The left leg of a walking toy robot swings on this part. Datum: the hip axis at the end of the gearbox boss; x outward, y back, z up.

- Hip: fixed 4 mm steel rod; the leg shell's socket begins at x 13.3.
- Drive: 5.5 mm crank pin, x 0 to 3.3, circling (0, 23) at 4 mm radius. Swing ±10°, 63 a minute.
- Arm link: 2.5 mm thick with a 4.8 mm eye, at (8, 23), x 3.6 to 6.1. Nothing else holds this end on.
- Ankle: 3 mm pin, 27 mm long, at (0, −85), turning in saddles whose inner faces are at x 0.05 and 22.55.
- Shell bosses grip it between x 0.3 and 3.3 at (2, −18) and (2, −53) with 2.6 mm screws. Each pair has one 4.8 mm spigot and one recess, inner spigot at the lower.
- The torso floor has a slot from x 0.1 to 3.5 at z 14.
- A 7 mm hub lies at (12, 0).

A child pushes 20 N ahead or back on the ankle; the leg shell shares side loads. 100,000 a year.

The lever slides on a crank pin and turns on steel, so acetal suits it, moulded flat. The shell bosses and the torso slot both ask for a 3 mm plate.

The crank slot is 5.7 mm wide, and long enough for the 4 mm throw with 0.4 mm over at each end. With 20 N at the ankle, the plate just below the hip is 11.4 mm wide: 20 × 79 × 6/(3 × 11.4²) = 24 MPa. Its rear edge stays at least 0.8 mm off the neighbouring hub as it swings.

Length in the bearings keeps the leg upright. The hip hub is 8.5 mm long, bored 4.1 mm. The ankle hub is 22 mm, which fills the saddles with about 0.25 mm at each side, and it grips its pin over the middle 6 mm. A rib 3.5 mm high stiffens the plate from the ankle upward.

The arm link's pin is 4.6 mm thick, cored, and runs 3.7 mm past the link so that the eye cannot walk off. At each screw, a spigot on one face and a recess in the other locate both shells.

The part in FreeCAD (millimetres):

```python
"""Left leg lever."""

import math
import FreeCAD as App
import Part
from FreeCAD import Vector

DRAFT = 1.0
PIN_DRAFT = 0.6
PLAY = 0.2
CLOSE_PLAY = 0.1  # of gears, crankshaft and leg pivots on their steel pins
PRESS = 0.03  # interference of a moulded bore on a steel shaft; the crests of its knurl add 0.15 and are drawn plain
CLEAR_D = 2.9
SPIGOT_D = 4.8
SPIGOT_H = 1.0
LEAD_IN = 0.3
SMALL_PILOT_D = 1.8  # the core of the arm link's pin, at its tip
HIP_Y = -9.0
HIP_Z = 110.0
ANKLE_Z = 25.0
CRANK_Z, THROW = 133.0, 4.0
HIP = (HIP_Y, HIP_Z)
ANKLE = (HIP_Y, ANKLE_Z)
LEVER_PIN = (-1.0, 133.0)
LEG_SCREWS = {1: (-7.0, 57.0), -1: (-7.0, 92.0)}  # 1: with the spigot on the outer face, -1: on the inner
LEVER_X, LEVER_T, HUB_D, ROD_D, THIN_ROD_D, PIN_D, CRANK_PIN_D = 22.0, 3.0, 7.0, 4.0, 3.0, 4.6, 5.5
LEVER = [(HIP_Y + y, z) for y, z in ((-3.5, ANKLE_Z), (3.5, ANKLE_Z), (6.5, 48), (6.5, 98), (7.5, 106), (7.5, 125), (11.5, 130), (11.5, 136), (3.5, 143),
                                     (-4, 143), (-5.7, 138), (-6.5, 132), (-5.6, 125), (-5.6, 116), (-4.2, 104), (-5.2, 94), (-5.2, 46), (-3.7, 36))]
LEVER_RIB = [(HIP_Y + y, z) for y, z in ((-2.9, ANKLE_Z), (-0.9, ANKLE_Z), (-1.2, 36), (-2.6, 47), (-2.6, 86), (-4.6, 86), (-4.6, 46), (-3.1, 36))]
LEVER_RIB_H, LEVER_PIN_END = 3.5, 31.5
ANKLE_HUB = 11.0
HIP_HUB_L = 8.5
PIN_KNURL = (-3, 3)


def tan(degrees):
    return math.tan(math.radians(degrees))


def outline(points, z, radius=0.0, inset=0.0):
    """A counterclockwise polygon with rounded corners, moved inward by the inset, as a wire at z."""
    corners = [Vector(x, y, z) for x, y in points]
    ends, arcs = [], []
    for i, p in enumerate(corners):
        u = (p - corners[i - 1]).normalize()
        v = (corners[(i + 1) % len(corners)] - p).normalize()
        n1, n2 = Vector(-u.y, u.x, 0), Vector(-v.y, v.x, 0)
        miter = (n1 + n2) * (1 / (1 + n1.dot(n2)))
        if not radius:
            ends.append((p + miter * inset, p + miter * inset))
            arcs.append(None)
            continue
        side = 1 if u.cross(v).z > 0 else -1  # -1: a hollow corner
        centre = p + miter * (side * radius)
        r = side * radius - inset
        start, end = centre - n1 * r, centre - n2 * r
        middle = centre - (n1 + n2).normalize() * r
        ends.append((start, end))
        arcs.append(Part.Arc(start, middle, end).toShape())
    edges = []
    for i, arc in enumerate(arcs):
        edges.append(Part.LineSegment(ends[i - 1][1], ends[i][0]).toShape())
        if arc:
            edges.append(arc)
    return Part.Wire(edges)


def bar(a, b, width):
    """A round-ended bar from a to b, as a face."""
    a, b = Vector(a[0], a[1], 0), Vector(b[0], b[1], 0)
    along = (b - a).normalize() * (width / 2)
    across = Vector(-along.y, along.x, 0)
    return Part.Face(Part.Wire([
        Part.LineSegment(a - across, b - across).toShape(),
        Part.Arc(b - across, b + along, b + across).toShape(),
        Part.LineSegment(b + across, a + across).toShape(),
        Part.Arc(a + across, a - along, a - across).toShape(),
    ]))


def post(spot, d, z0, z1, draft=PIN_DRAFT):
    """A round post or hole, d across at z0; it narrows toward z1 by the draft (widens, if that is negative)."""
    height = abs(z1 - z0)
    r0, r1 = d / 2, d / 2 - height * tan(draft)
    if not draft:
        shape = Part.makeCylinder(r0, height)
    elif z1 > z0:
        shape = Part.makeCone(r0, r1, height)
    else:
        shape = Part.makeCone(r1, r0, height)
    turn = App.Rotation(Vector(0, 0, 1), math.degrees(math.atan2(0.8, 0.6)))  # puts the ankle hub's seam inside the lever
    shape.Placement = App.Placement(Vector(spot[0], spot[1], min(z0, z1)), turn)
    return shape


def prism(points, z0, z1, draft, radius=0.0):
    """An outline drawn at z0 and extruded up to z1; it narrows on the way by the draft."""
    return Part.makeLoft([outline(points, z0, radius), outline(points, z1, radius, (z1 - z0) * tan(draft))], True, True)


def lead_in(spot, d, z, inward):
    """Chamfers the mouth of a bore."""
    return post(spot, d + 2 * LEAD_IN, z, z + inward * (LEAD_IN + 0.1), 45)


def bore_seat(spot, d, z0, z1, low, high, step=0.0):
    """A bore from low to high that has its size between z0 and z1; beyond them it opens by the step and with draft."""
    holes = [post(spot, d, z0, z1, 0)]
    for start, end in ((z0, low), (z1, high)):
        if start != end:
            holes.append(post(spot, d + step, start, end, -PIN_DRAFT))
    return holes


def make_left_leg_lever():
    """X is back, Y up from the floor, Z outward. The hip axis is at X -9, Y 110, and the end of the gearbox boss at Z -0.3.
    Z = 0 is its inner face. The crank's slot and the arm link's pin are above the hip."""
    reach = THROW + 0.3
    lever = prism(LEVER, 0, LEVER_T, DRAFT, 1.5)
    solids = [prism(LEVER_RIB, LEVER_T, LEVER_T + LEVER_RIB_H, DRAFT)]
    slot = bar((HIP_Y, CRANK_Z - reach), (HIP_Y, CRANK_Z + reach), CRANK_PIN_D + PLAY)
    holes = [slot.extrude(Vector(0, 0, LEVER_T))]

    solids.append(post(HIP, HUB_D + 0.8, LEVER_T, HIP_HUB_L))
    holes += bore_seat(HIP, ROD_D + CLOSE_PLAY, 0, 4, 0, HIP_HUB_L)
    holes.append(lead_in(HIP, ROD_D + CLOSE_PLAY, 0, 1))

    solids.append(post(ANKLE, HUB_D + 0.6, 0, LEVER_T, DRAFT))
    solids.append(post(ANKLE, HUB_D - 0.4, LEVER_T, 2 * ANKLE_HUB))
    holes += bore_seat(ANKLE, THIN_ROD_D - PRESS, *(ANKLE_HUB + z for z in PIN_KNURL), 0, 2 * ANKLE_HUB, 0.7)

    solids.append(post(LEVER_PIN, PIN_D, LEVER_T, LEVER_PIN_END - LEVER_X, 0.5))
    holes.append(post(LEVER_PIN, SMALL_PILOT_D, LEVER_PIN_END - LEVER_X, LEVER_T, PIN_DRAFT))  # cored

    for side, spot in LEG_SCREWS.items():
        top, under = (LEVER_T, 0) if side > 0 else (0, LEVER_T)
        solids.append(post(spot, SPIGOT_D, top, top + side * SPIGOT_H, DRAFT))
        holes.append(post(spot, SPIGOT_D + 0.1, under + side * SPIGOT_H, under - side * 0.1, -2 * DRAFT))
        holes.append(post(spot, CLEAR_D, -2, 5, 0))

    for solid in solids:
        lever = lever.fuse(solid).removeSplitter()
    for hole in holes:
        lever = lever.cut(hole)
    return lever.removeSplitter()


result = make_left_leg_lever()
Part.show(result)
```
